- Lines up the two aluminium housings of a gripper, so that the piston in the upper one runs true to the rod bore in the lower one.
- Datum: the joint face between the housings.
- Seats: reamed Ø6 H7, 3 mm deep into each housing, narrowing to Ø5.5 beyond.
- Two sleeves are used, one each side of the piston, 58 mm apart.
- The housings must close face to face on a seal, and come apart at service without a puller.
- Screws clamp the joint; the sleeves only locate it.
- 3,000 a year, dry surroundings.

Location has to survive repeated dismantling, so the sleeve is harder than the housings and slides rather than presses in. It is turned from 100Cr6 bar, hardened, and ground outside to 5.98 mm, which leaves 0.02 mm in the seat.

The two seats give 6 mm of depth. At 5.5 mm long, the sleeve can't hold the joint open. Its chamfered edge rests on the step in the lower seat, and it stands about 2.5 mm into the upper one. A 0.3 mm chamfer on both outer edges helps it find the holes and makes it reversible. The bore is 4 mm, for a wall of about 1 mm.

The part in CadQuery (millimetres):

```python
"""Centring sleeve; origin in the middle of its lower end, about 3 mm below the joint face."""

import cadquery as cq


class Bore:
    """A drilled or reamed hole: diameter, depth of the full diameter, chamfer at the mouth."""

    def __init__(self, d: float, depth: float, lead: float = 0.3):
        self.d = d
        self.depth = depth
        self.lead = lead


SLEEVE_SEAT = Bore(6, 3)
SLEEVE_PLAY, SLEEVE_L, SLEEVE_BORE, SLEEVE_CHAMFER = 0.02, 5.5, 4, 0.3

sleeve = (
    cq.Workplane("XY")
    .circle((SLEEVE_SEAT.d - SLEEVE_PLAY) / 2)
    .extrude(SLEEVE_L)
    .edges("%CIRCLE")
    .chamfer(SLEEVE_CHAMFER)
    .faces(">Z")
    .workplane()
    .hole(SLEEVE_BORE)
)

result = sleeve
```
